Design the wall between the two covers of a gait trainer's left hip housing. Datum: hip axis; y rearward, z up, u outward from the machine's middle; angles from y toward z. Both covers follow the hull of circles: radius 109 at (0, 0), 100 at (91, -9), 76 at (142, 85). The inner cover ends at u 228, the outer starts at 282. Between them a drive plate lies at u 270 to 280, 4.5 inside the hull; its tongue, 100 wide about y 64, leaves upward, spans u 265 to 280 and is blended into the plate with radii of 30. M4 screws pass at (-79, 58), (106, -97), (164, -60) and (188, 131); the first one's head must sit in this part. A 16 mm socket faces 109° at (-6, 113), u 250. Two 5 mm levers leave (46, 79) at 110° and (158, 79) at 10°, u 238, moving 9 along u and 3 across. Below, from 250° to 315°, close the gap outside a guard of radius 103 that ends at u 227. 100 a year.

At 100 a year this shape, with holes facing several ways, suits powder-printed PA12, painted; a mould would need side cores.

The wall is 3 mm thick and follows the covers' hull. It is a closed ring up to u 264.5, just under the plate's tongue. From there to u 281.7 it opens for the tongue with 1 mm of play, and its two ends are rounded to 1 mm. It stops 0.3 mm short of the outer cover's edge, so the screws clamp on the posts and not on the rim.

Those posts are 12 mm thick, run from u 228 to the drive plate at 270 and are tied to the wall by 3 mm webs. Their holes are 4.8 mm. The first has an 8.5 mm counterbore, 6 mm deep, for the screw head.

The levers get slots of 16 × 10 mm, long along u. A 5 mm lever that moves 9 and 3 mm would fill slots of 14 × 8 mm without play, and 1.5 mm off the middle their round ends would leave it only 6 mm along u. Slots of 16 × 10 mm give it 10 mm there, and leave 1.8 mm of wall beside the inner cover. The socket gets a 16.2 mm hole. A 3 mm shelf reaches in to radius 100, so it overlaps the guard's edge by 3 mm.

The part in CadQuery (millimetres):

```python
"""Left housing band.

The program's x, y and z are the brief's y, z and u; the hip axis lies at x 54, y 847.
"""

import cadquery as cq
from math import acos, atan2, cos, degrees, hypot, radians, sin

TOP_Z = 1063
HOOP_D = 40
HANGER_Y = 118
HIP_Y, HIP_Z = 54, 847
LOBES = [((HIP_Y, HIP_Z), 109), ((145, 838), 100), ((196, 932), 76)]  # the outline is their hull
SEAM_U = 282
BAND_U = 228
SHELL_T = 3
COVER_SCREWS = ((0, 144), (1, -80), (1, -35), (2, 45))  # lobe and direction; the first starts in the band, clear of the push rod
COVER_SCREW_IN, BOSS_D, COVER_HOLE, COVER_SINK, BAND_SINK = 11, 12, 4.8, 8.5, 6
ROD_SLOT = (172, 313)  # directions from the hip between which the rods leave; its ends stay 25 clear of them
GUARD_R = 103
GUARD_WALL = 3
PLUG_U, PLUG_ALONG, PLUG_HOLE = 250, 32, 16.2
PLATE_U, PLATE_T, PLATE_GAP, TONGUE_W, TONGUE_BLEND = 270, 10, 4.5, 100, 30
TONGUE_PLAY, BAND_NOSE_R = 1, 1  # where the tongue leaves the housing band
NECK_T = 15
PLATE_OUT = PLATE_U + PLATE_T
NECK_U = PLATE_OUT - NECK_T
CRANK_Y = 166  # axis of the knee reducer, level with the hip
BELT_C = 91.1
BELT_DIR = 60
MOTOR_L = 24
SHIELD_T = 8
RELEASE_DIR, RELEASE_Z, RELEASE_LUG, RELEASE_L, RELEASE_SLOT = 50, 10.2, 30, 48, (10, 16)  # hand release, either side of the belt's direction
SHIELD_Z = -MOTOR_L - SHIELD_T  # motor frame: z = 0 on the drive plate, +z toward the pulley
SIDES = (-1, 1)


def polar(r, angle, centre=(0, 0)):
    return centre[0] + r * cos(radians(angle)), centre[1] + r * sin(radians(angle))


AXES = [(HIP_Y, HIP_Z), (CRANK_Y, HIP_Z)]
MOTORS = [polar(BELT_C, BELT_DIR, axis) for axis in AXES]
COVER_POSTS = [polar(LOBES[k][1] - COVER_SCREW_IN, a, LOBES[k][0]) for k, a in COVER_SCREWS]
RELEASE_DIRS = [BELT_DIR + RELEASE_DIR, BELT_DIR - RELEASE_DIR]  # of hip and knee
RELEASE_U = PLATE_OUT + SHIELD_Z - RELEASE_Z


def tangent(a, b):
    """Direction of the outward normal of the line that touches circles a and b, going round anticlockwise."""
    (p, r), (q, s) = a, b
    return degrees(atan2(q[1] - p[1], q[0] - p[0]) - acos((r - s) / hypot(q[0] - p[0], q[1] - p[1])))


FLANK_DIR = tangent(LOBES[2], LOBES[0])
PLUG_AT = polar(PLUG_ALONG, FLANK_DIR - 90, polar(LOBES[0][1], FLANK_DIR, LOBES[0][0]))


def level(u):
    return cq.Workplane("XY", origin=(0, 0, u))


def hull(circles):
    """The outline round circles that are listed anticlockwise."""
    ways = [tangent(a, b) for a, b in zip(circles, circles[1:] + circles[:1])]
    outline = level(BAND_U).moveTo(*polar(circles[0][1], ways[-1], circles[0][0]))
    for k, (centre, r) in enumerate(circles):
        middle = ways[k - 1] + (ways[k] - ways[k - 1]) % 360 / 2
        after, s = circles[(k + 1) % len(circles)]
        outline = outline.threePointArc(polar(r, middle, centre), polar(r, ways[k], centre))
        outline = outline.lineTo(*polar(s, ways[k], after))
    return outline.close()


def egg(inset=0):
    return hull([(centre, r - inset) for centre, r in LOBES])


def sector(centre, inner, outer, start, end):
    middle = (start + end) / 2
    return (
        level(BAND_U)
        .moveTo(*polar(inner, start, centre))
        .threePointArc(polar(inner, middle, centre), polar(inner, end, centre))
        .lineTo(*polar(outer, end, centre))
        .threePointArc(polar(outer, middle, centre), polar(outer, start, centre))
        .close()
    )


def post(at, way, start, end):
    """A screw post, tied to the wall by a web."""
    web = COVER_SCREW_IN - SHELL_T / 2
    return (
        cq.Workplane(cq.Plane((*at, start), (*polar(1, way), 0), (0, 0, 1)))
        .circle(BOSS_D / 2)
        .extrude(end - start)
        .moveTo(web / 2, 0)
        .rect(web, SHELL_T)
        .extrude(end - start)
    )


def drive_plate_tongue(height):
    """The drive plate's outline with play all round, as a cutter."""
    tongue_l = TOP_Z - HIP_Z
    tongue = (
        level(BAND_U)
        .center(HANGER_Y, TOP_Z + HOOP_D / 2 - tongue_l / 2)
        .rect(TONGUE_W, tongue_l)
        .extrude(height)
        .edges("|Z")
        .fillet(6)
    )
    return (
        egg(PLATE_GAP)
        .extrude(height)
        .union(tongue)
        .faces(">Z")
        .wires()
        .toPending()
        .offset2D(TONGUE_BLEND)  # blends the tongue into the plate
        .offset2D(-TONGUE_BLEND)
        .offset2D(TONGUE_PLAY)
        .extrude(-height, combine=False)
    )


def band_wall(height, gap=False):
    """The band's wall. At the gap for the drive plate's tongue it ends in two round noses."""
    wall = egg().extrude(height).cut(egg(SHELL_T).extrude(height))
    if gap:
        wall = wall.cut(drive_plate_tongue(height))
        by_the_tongue = [
            wall.edges("|Z")
            .edges(cq.selectors.NearestToPointSelector((HANGER_Y + s * TONGUE_W / 2, TOP_Z, BAND_U + height / 2)))
            .val()
            for s in SIDES
        ]
        wall = wall.newObject(by_the_tongue).fillet(BAND_NOSE_R)
    return wall


band = band_wall(NECK_U - 0.5 - BAND_U).union(band_wall(SEAM_U - 0.3 - BAND_U, gap=True))
for at, (lobe, way) in zip(COVER_POSTS, COVER_SCREWS):
    band = band.union(post(at, way, BAND_U, PLATE_U))

shelf = (
    sector(AXES[0], GUARD_R - GUARD_WALL, 200, 250, ROD_SLOT[1] + 2)
    .extrude(SHELL_T)
    .intersect(egg(1).extrude(SHELL_T))
)  # shuts the way past the slot guard
band = band.union(shelf)

band = band.copyWorkplane(level(PLATE_U)).pushPoints(COVER_POSTS).hole(COVER_HOLE)
band = band.cut(level(BAND_U).pushPoints(COVER_POSTS[:1]).circle(COVER_SINK / 2).extrude(BAND_SINK))

plug = (
    cq.Workplane(cq.Plane((*PLUG_AT, PLUG_U), (0, 0, 1), (*polar(1, FLANK_DIR), 0)))
    .circle(PLUG_HOLE / 2)
    .extrude(2 * SHELL_T, both=True)
)
band = band.cut(plug)

for at, way in zip(MOTORS, RELEASE_DIRS):  # for the brakes' levers
    slot = (
        cq.Workplane(cq.Plane((*at, RELEASE_U), (0, 0, 1), (*polar(1, way), 0)))
        .slot2D(*RELEASE_SLOT[::-1])
        .extrude(RELEASE_LUG + RELEASE_L)
    )
    band = band.cut(slot)

result = band
```
